Users fill a window robot's 50 ml water tank through a neck in its underside, and this piece shuts that neck. The neck's bore is 9 mm at the mouth and 9.2 mm at 5.5 mm depth; its mouth is flush with the underside and sits in a 12.4 mm hole. The glass is only 3 mm below the underside, and the piece must not touch it. A rib stands 10.8 mm from the neck's axis on one side. In use the outside is under 2.8 kPa of suction while the tank is vented, and the water adds 0.5 kPa. It has to come out with bare fingers, many times over. We need 50,000 a year.

Suction and water together push the plug out with 3.3 kPa on 64 mm², only 0.2 N, so a friction fit is enough. Silicone seals a plain bore and stands being pulled and pushed for years.

The spigot is 9.6 mm across and 5 mm long, with a tapered end to find the hole. It is squeezed by 0.3 mm on the radius at the mouth and still by 0.2 mm further in. I make it hollow with a 1.7 mm wall, so it gives way easily under the fingers.

The head is 15 mm across and covers the gap round the neck. At 1.5 mm thick it leaves 1.5 mm to the glass. A 6 mm wide tab reaches 11 mm from the axis for a fingertip, so it has to point past the rib, not at it.

The part in CadQuery (millimetres):

```python
"""Plug. Shuts the filler, the only opening that the user can reach."""

import cadquery as cq

PLUG_BORE = 9

r = PLUG_BORE / 2 + 0.3

tab = cq.Workplane("XY", origin=(4, 0, 0)).slot2D(8 + 6, 6).extrude(-1.5)
collar = (
    cq.Workplane("XZ")
    .polyline([(r - 1.7, 0), (r, 0), (r, 4.2), (r - 0.7, 5), (r - 1.6, 5)])
    .close()
    .revolve(360, (0, 0, 0), (0, 1, 0))
)
plug = cq.Workplane("XY").circle(r + 2.7).extrude(-1.5).union(tab).union(collar)

result = plug
```
